Under the 3 mm deck of a small mower, the two side walls need tying together on the line of the front axle. The walls are 594 mm apart inside and meet the deck's underside in bends of 3 mm inside radius. Each front wheel stands 88 mm outside its wall and pushes up with as much as 900 N on a bump, which tries to fold the walls outward. Behind the axle line a cutter cover moves up and down, to within 13 mm of the deck, and comes as near as 16.7 mm to that line. Wet grass is thrown at everything here. We need 600 a year.

The wheels bend the frame with 900 N × 0.088 m = 79 N m at each wall. A strip of 3 mm S235 folded to an angle answers that. Its 45 mm web alone has 3 × 45² / 6 = 1,010 mm³, so the stress is 78 MPa before the deck above it helps.

The 25 mm foot stiffens the web's lower edge. It ends 12.5 mm behind the axle line, 4.2 mm short of the moving cover.

The rib is 593 mm long, which leaves 0.5 mm at each end for fit-up before it is welded to deck and walls. Its upper corners are cut off by 5.5 mm to clear the deck's bends. One bend is all the folding it needs.

The model, in FreeCAD:

```python
"""Cross rib."""

import FreeCAD as App
import Part
from FreeCAD import Vector

SIDES = (1, -1)
PLATE = 3
WELD_GAP = 0.5
DECK_HALF = 300
DECK_INSIDE = DECK_HALF - PLATE
RIB_DEPTH, RIB_FOOT = 45, 25


def outline(points):
    """A polygon."""
    return Part.Face(Part.makePolygon(points + points[:1]))


def rounded(shape, y, z, radius):
    """Rounds the bend that runs along x at (y, z)."""
    edges = [e for e in shape.Edges
             if all(abs(v.Y - y) < 1e-4 and abs(v.Z - z) < 1e-4 for v in e.Vertexes)]
    return shape.makeFillet(radius, edges)


def tie(web, foot):
    """A folded section that hangs from the deck from skirt to skirt, its corners clear of their bends."""
    half = DECK_INSIDE - WELD_GAP
    t = PLATE / 2
    section = outline([
        Vector(-half, web - t, 0),
        Vector(-half, web - t, foot - t),
        Vector(-half, RIB_FOOT / 2, foot - t),
        Vector(-half, RIB_FOOT / 2, foot + t),
        Vector(-half, web + t, foot + t),
        Vector(-half, web + t, 0),
    ])
    shape = section.extrude(Vector(2 * half, 0, 0))
    shape = rounded(shape, web + t, foot + t, PLATE)
    shape = rounded(shape, web - t, foot - t, 2 * PLATE)
    for side in SIDES:
        corner = outline([
            Vector(side * (DECK_INSIDE - 6), -DECK_HALF, 0),
            Vector(side * DECK_INSIDE, -DECK_HALF, 0),
            Vector(side * DECK_INSIDE, -DECK_HALF, -6),
        ])
        shape = shape.cut(corner.extrude(Vector(0, 2 * DECK_HALF, 0)))
    return shape


web, foot = (PLATE - RIB_FOOT) / 2, PLATE / 2 - RIB_DEPTH

result = tie(web, foot)
Part.show(result)
```
